- Needed: the outward-facing half of a toy robot's right forearm, 50,000 a year. It pivots at the elbow, which a child sets by hand, and holds the fist.
- Take the elbow axis on the seam as datum; heights are outward from the seam.
- Upper arm: a knuckle 32 mm wide with its face at height 14.5 and a tapered bore of 10.5 to 10.2 mm. A rubber ring, 10 mm bore and 2 mm cord, lies on that face and should be squeezed by a fifth or a little less.
- Two slots in the knuckle's face, radii 9.9 to 12.9 and each 110.5 degrees long, are there to stop the swing after 60 degrees.
- The inner half brings a hollow journal 1 mm past the seam, with a socket for a 5.4 mm boss; the socket's floor lies at the seam. A screw well with the same socket stands 36 mm from the elbow, toward the fist.
- Fist: a neck 18 mm square, with a flange 2.2 mm thick behind it. The arm's end lies 54 mm from the elbow.
- A decorative cap with a 10.45 mm peg, 2.8 mm long, covers the pivot.
- Worst load: 30 N at the muzzle of the rifle that the fist grips, 191 mm from the elbow, against the stop, shared with the inner half.

The forearm has to straddle the knuckle, so its upper end is a round cheek of 17 mm radius, cut out to a height of 15.1 mm. That leaves 0.6 mm beside the knuckle. A dish at 16.1 mm squeezes the 2 mm ring to 1.64 mm, which is 18 per cent.

From the dish a 10 mm journal enters the knuckle, and a 5.4 mm boss runs on to the seam. A screw from the inner half pulls the pivot together there; a second boss 36 mm down closes the shell.

Two curved lugs, 50 degrees long and 2.4 mm thick, reach into the slots. The load at the muzzle is 30 × 191 / 11.4 = 503 N, or 126 N on each of four lugs. About 8 mm from the cheek's wall that bends a lug with some 27 MPa. ABS yields at about 40 MPa, so the lugs hold with a margin of 1.5, as long as all four bear.

At the wrist, half of an 18.3 mm square opening in a 2 mm end wall traps the fist's flange. The shell is black ABS with 2 mm walls, moulded with its pull square to the seam. The dish's outer bore takes the cap's peg.

The part in build123d (millimetres):

```python
"""Right forearm outer.

The elbow's axis is z, the seam lies on z = 0 and the fist toward -y. The half is drawn with u = x, v = y and its
heights w along +z, then mirrored: in the finished part outward is -z. A form's t is its inset from the outside.
"""

import math
from bisect import bisect
from functools import cache
from itertools import accumulate
from build123d import *

SKIN_DRAFT, END_DRAFT, RELIEF_DRAFT = 1.5, 0.8, 0.6  # every shell leans in from its seam
BOSS_D, PILOT_D, CLEAR_D = 5.4, 2.1, 2.9  # for 2.6 tapping screws
WELL_D, HEAD_ROOM, FLOOR, SPIGOT = 8.4, 5.4, 1.8, 1.0
FOREARM = 54


def tan(degrees):
    return math.tan(math.radians(degrees))


def polar(r, degrees, centre=(0, 0)):
    return centre[0] + r * math.cos(math.radians(degrees)), centre[1] + r * math.sin(math.radians(degrees))


def rect(u0, u1, v0, v1, r=0):
    return [(u0, v0, r), (u1, v0, r), (u1, v1, r), (u0, v1, r)]


def outline(points, w=0.0, t=0.0):
    """A closed wire at height w through corners (u, v) or (u, v, radius), inset by t; radii shrink to fit."""
    at = [Vector(p[0], p[1], w) for p in points]
    hand = math.copysign(1, sum(a.cross(b).Z for a, b in zip(at, at[1:] + at[:1])))
    ways = [(b - a).normalized() for a, b in zip(at, at[1:] + at[:1])]
    halves = [math.acos(min(a.dot(b), 1)) / 2 for a, b in zip(ways[-1:] + ways, ways)]
    needs = [p[2] * math.tan(half) if p[2:] else 0 for p, half in zip(points, halves)]
    crowded = [(need + needs[k - 1]) / (at[k] - at[k - 1]).length for k, need in enumerate(needs)]
    corners = []
    for k, (p, half) in enumerate(zip(points, halves)):
        a, b, worst = ways[k - 1], ways[k], max(crowded[k], crowded[(k + 1) % len(at)])
        tip = at[k] + Vector(-(a + b).Y, (a + b).X) * (hand * t / (1 + a.dot(b)))
        if not needs[k]:
            corners.append([tip])
            continue
        r = max(p[2] * (0.94 / worst if worst > 1 + 1e-6 else 1) - t * hand * math.copysign(1, a.cross(b).Z), 0.2)
        corners.append([tip - a * r * math.tan(half), tip + (b - a).normalized() * r * (1 / math.cos(half) - 1), tip + b * r * math.tan(half)])
    edges = []
    for c, d in zip(corners, corners[1:] + corners[:1]):
        if len(c) > 1:
            edges.append(Edge.make_three_point_arc(*c))
        if (d[0] - c[-1]).length > 1e-5:
            edges.append(Edge.make_line(c[-1], d[0]))
    return Wire(edges)


def prism(points, w1, t=0.0, w0=0.0, draft=1.0, bevel=0.0, at=0.0):
    """An outline drawn up from w0 to w1, true to size at height at, with draft and a bevelled top edge."""
    levels = [(w0, 0), (w1 - bevel, 0), (w1, bevel)] if bevel else [(w0, 0), (w1, 0)]
    wires = [outline(points, w, t + more + (w - at) * tan(draft)) for w, more in levels]
    return Solid.make_loft(wires, ruled=True) if draft or bevel else Solid.extrude(Face(wires[0]), (0, 0, w1 - w0))


def pad(points, high, t=0.0, bevel=0.0, draft=1.0):
    """A block on the parting plane, as a form."""
    return prism(points, high - t, t, draft=draft, bevel=max(bevel - 0.6 * t, 0))


def gap(points, high, grow=0.0):
    """A notch in the rim, as the core forms it."""
    return prism(points, high + grow, -grow, -1)


def raised(form, high, outlines, top, low=0.0):
    """Reliefs that stand on a form; their outlines hold at the height top."""
    return within(form(-high), [prism(points, top + 6, 0, low, RELIEF_DRAFT, at=top) for points in outlines])


def box(u0, u1, v0, v1, w0, w1):
    return Solid.make_box(u1 - u0, v1 - v0, w1 - w0, Plane((u0, v0, w0)))


def turned(profile, at=(0, 0)):
    """A profile of (radius, w) turned about the pull."""
    points = [(0, 0, profile[0][1]), *((r, 0, w) for r, w in profile if r), (0, 0, profile[-1][1])]
    return Pos(*at) * Solid.revolve(Face(Wire.make_polygon(points)), 360, Axis.Z)


def post(at, d, w0, w1, draft=0.0):
    """A round boss or hole, d across at w0, that widens upward by its draft."""
    return turned([(d / 2, w0), (d / 2 + (w1 - w0) * tan(draft), w1)], at)


def union(*solids):
    whole = (solids[0].fuse(*solids[1:]) if solids[1:] else solids[0]).solids()
    return Compound(whole) if whole[1:] else whole[0]


def within(form, tools):
    """What of the tools lies inside a form."""
    return list(form.intersect(union(*tools)).solids())


def hung(form, tools):
    """Bosses and ribs, ended in the wall; form is the middle of that wall."""
    return within(form.fuse(box(-200, 200, -300, 500, -40, 0)), tools)


def section(v, u0, u1, high, n, slope, shear):
    """Half a superellipse on u0 to u1; n: 2 an ellipse, 5 nearly square. Its sides lean in by slope."""
    u, half = (u0 + u1) / 2, (u1 - u0) / 2
    lean, turns = min(slope * high, 0.6 * half), [k * math.pi / 200 for k in range(201)]
    rise = [math.sin(a) ** (2 / n) if 0 < k < 200 else 0 for k, a in enumerate(turns)]
    fine = [(u + (half - lean * r) * math.copysign(abs(math.cos(a)) ** (2 / n), math.cos(a)), v + shear * high * r, high * r) for a, r in zip(turns, rise)]
    run = [0, *accumulate(math.hypot((b[0] - a[0]) / half, (b[2] - a[2]) / high) for a, b in zip(fine, fine[1:]))]
    spots = [(bisect(run, s := run[-1] * k / 14) - 1, s) for k in range(1, 14)]
    points = [fine[0], *(tuple(p + (q - p) * (s - run[i]) / (run[i + 1] - run[i]) for p, q in zip(fine[i], fine[i + 1])) for i, s in spots), fine[-1]]
    ways = [Vector(-lean, way * shear * high, way * high) * (run[-1] / 14) for way in (1, -1)]
    return Edge.make_spline(points, ways, parameters=list(range(15)), scale=False)


def closing(row, depth, how):
    """Rows that close an end over depth, as a "dome" or as a barrel about "u" or "w"."""
    v, u0, u1, high, n = row
    u, out = (u0 + u1) / 2, []
    for f in (0.12, 0.2, 0.3, 0.4, 0.5, 0.6, 0.7, 0.8, 0.87, 0.93, 0.97, 0.99, 1):
        wide, tall = {"dome": (f, f), "u": (1, f), "w": (f, 1 - (1 - f) ** 4 * 1.1)}[how]
        out.append((v + depth * (1 - math.sqrt(1 - f * f)), u + (u0 - u) * wide, u + (u1 - u) * wide, high * tall, n))
    return out


def even(rows, count):
    """Rows at even steps, on curves that pass through the given ones without overshoot."""
    steps = [math.hypot(b[0] - a[0], max(abs(q - p) for p, q in zip(a[1:4], b[1:4]))) for a, b in zip(rows, rows[1:])]
    rates = [[(q - p) / h for p, q in zip(a, b)] for a, b, h in zip(rows, rows[1:], steps)]
    slopes = [rates[0], *([2 * p * q / (p + q) if p * q > 0 else 0 for p, q in zip(a, b)] for a, b in zip(rates, rates[1:])), rates[-1]]
    out = []
    for i in range(count):
        s, k = i * sum(steps) / (count - 1), 0
        while k < len(steps) - 1 and s > steps[k]:
            s, k = s - steps[k], k + 1
        f, h = s / steps[k], steps[k]
        out.append([(1 + 2 * f) * (1 - f) ** 2 * a + f * (1 - f) ** 2 * h * p + f * f * (3 - 2 * f) * b + f * f * (f - 1) * h * q for a, b, p, q in zip(rows[k], rows[k + 1], slopes[k], slopes[k + 1])])
    return out


@cache
def hull(rows, t=0.0, start="flat", end="flat", count=16):
    """A sculpted form through rows (v, u0, u1, height, n). An end is "flat", "open" or (depth, how) as for closing."""
    near = [(rows[max(k - 1, 0)], rows[min(k + 1, len(rows) - 1)]) for k in range(len(rows))]
    rows = [(r[0], *(r[i] + t * way * math.hypot(1, (b[i] - a[i]) / (b[0] - a[0])) for i, way in ((1, 1), (2, -1), (3, -1))), r[4]) for r, (a, b) in zip(rows, near)]
    for way, how in ((1, start), (-1, end)):
        first, *rest = rows[::way]
        first = (first[0] + way * (-abs(t) if how == "open" else t), *first[1:])
        rows = ((closing(first, way * (how[0] - t), how[1]) if isinstance(how, tuple) else [first]) + rest)[::way]
    rows = even(rows, count)
    near = [(rows[max(k - 1, 0)], rows[min(k + 1, count - 1)]) for k in range(count)]
    steep = [min(math.hypot(1, max(abs(b[1] - a[1]), abs(b[2] - a[2])) / (b[0] - a[0])), 4) for a, b in near]
    skin = Shell.make_loft([Wire([section(*r, tan(SKIN_DRAFT) * s, tan(END_DRAFT) * (1 - 2 * k / (count - 1)))]) for k, (r, s) in enumerate(zip(rows, steep))]).face()
    rims, arches = [[e for e in skin.edges() if ((e @ 0.5).Z < 1e-3) == low] for low in (True, False)]
    chords = [Edge.make_line(e @ 0, e @ 1) for e in arches]
    solid = Solid(Shell([skin, Face(Wire([*rims, *chords])), *(Face(Wire([e, c])) for e, c in zip(arches, chords))]))
    return solid.fix()


def depth_at(form, at):
    """How high a form stands over a point of its parting plane."""
    return max(p.Z for p, _ in form.find_intersection_points(Axis((*at[:2], -1), (0, 0, 1))))


def seat_of(site):
    return site[2] if site[2:] else 0


def bosses(sites, d=BOSS_D):
    return [post(s[:2], d, seat_of(s), 95, 0.55) for s in sites]


def pilots(sites, form, d=PILOT_D):
    return [turned([(d / 2 + 0.4, seat_of(s) - 0.1), (d / 2, seat_of(s) + 0.4), (d / 2 - deep * tan(0.55), seat_of(s) + deep)], s[:2])
            for s in sites for deep in [min(depth_at(form, s) - seat_of(s) - 2, 9 * d)]]


def wells(sites):
    return [post(s[:2], WELL_D, -seat_of(s) - SPIGOT, 95, 0.55) for s in sites]


def well_bores(sites):
    """The room for head and driver, the screw's clearance hole and the socket that centres the boss."""
    head, hole, socket = HEAD_ROOM / 2, CLEAR_D / 2, BOSS_D / 2 + 0.12
    return [Pos(0, 0, -seat_of(s)) * turned([(socket + 0.3, -SPIGOT - 0.1), (socket, -SPIGOT + 0.3), (socket, 0), (hole, 0), (hole, FLOOR), (head, FLOOR), (head + 130 * tan(0.55), 130)], s[:2]) for s in sites]


ARM_WALL = 2
KNUCKLE_HIGH = 14.5
FOREARM_ROWS = ((-FOREARM, -18.5, 18.5, 18.5, 2.7), (-34, -21, 21.5, 21, 3), (-10, -22, 22, 22, 3.2))
CHEEK_R, CHEEK_HIGH, JOURNAL_D, ELBOW_RING = 17, 23.5, 10, 2
STOPS_AT, STOP_R, STOP_SPAN = (90, 270), (10.2, 12.6), 25  # two curved lugs in each cheek: angles, radii, half their span
FOREARM_SCREWS, WRIST = [(0, -36)], 9


def forearm_hull(t):
    return hull(FOREARM_ROWS, t, "flat", "flat", 8)


@cache
def forearm_form(t):
    cheek = [(CHEEK_R, CHEEK_R, CHEEK_R), (-CHEEK_R, CHEEK_R, CHEEK_R), (-CHEEK_R, -CHEEK_R, CHEEK_R), (CHEEK_R, -CHEEK_R, CHEEK_R)]
    return union(forearm_hull(t), pad(cheek, CHEEK_HIGH, t, 2.5))


def forearm_gaps(grow=0.0):
    return [gap(rect(-CHEEK_R - 0.8, CHEEK_R + 0.8, -16, 20), KNUCKLE_HIGH + 0.6, grow), gap(rect(-WRIST - 0.15, WRIST + 0.15, -FOREARM - 2, -FOREARM + 3.5), WRIST + 0.15, grow)]


DISH_W = KNUCKLE_HIGH + 0.82 * ELBOW_RING  # the face that squeezes the elbow's friction ring
JOURNAL_W = 11


def elbow_bore(outer, t=0.0):
    """The dish in the cheek, and the hollow of the journal under it."""
    floor = JOURNAL_W + 2 if outer else FLOOR
    return turned([(2.7 + t, floor - t), (2.9 + t, DISH_W + 2 - t), (5.2 + t, DISH_W + 2 - t), (5.4 + t, 30)])


def elbow_lug(a):
    arcs = [[polar(r, a - way * STOP_SPAN), (*polar(r / math.cos(math.radians(STOP_SPAN)), a), 0.95 * r), polar(r, a + way * STOP_SPAN)] for r, way in zip(STOP_R, (1, -1))]
    return prism(arcs[0] + arcs[1], CHEEK_HIGH - 1, 0, KNUCKLE_HIGH - 1.8, -0.55, at=KNUCKLE_HIGH)


@cache
def forearm_half(outer):
    with BuildPart() as arm:
        add(forearm_form(0))
        add(raised(forearm_hull, 0.8, [rect(-30, 30, -24, -19), rect(-30, 30, -52.8, -48)], 22))  # bands
        add(forearm_form(ARM_WALL), mode=Mode.SUBTRACT)
        add(forearm_gaps(), mode=Mode.SUBTRACT)
        low = JOURNAL_W if outer else -SPIGOT
        pivot = [turned([(JOURNAL_D / 2 - (DISH_W - low) * tan(0.55), low), (JOURNAL_D / 2, DISH_W), (7.2, DISH_W), (7.3, CHEEK_HIGH - 1)]), *(elbow_lug(a) for a in STOPS_AT)]
        add(pivot + hung(forearm_form(ARM_WALL / 2), bosses(FOREARM_SCREWS) if outer else wells(FOREARM_SCREWS)))
        if outer:
            add(post((0, 0), BOSS_D, 0, JOURNAL_W + 1, 0.55))
            add(pilots(FOREARM_SCREWS, forearm_hull(0)) + [post((0, 0), PILOT_D, -0.1, JOURNAL_W, -0.55)], mode=Mode.SUBTRACT)
        else:
            add(well_bores(FOREARM_SCREWS + [(0, 0)]), mode=Mode.SUBTRACT)
        add(elbow_bore(outer) if outer else turned([(5.2, DISH_W + 2), (5.4, 30)]), mode=Mode.SUBTRACT)
    return arm.part


part = forearm_half(True)

result = part.mirror(Plane.XY)
```
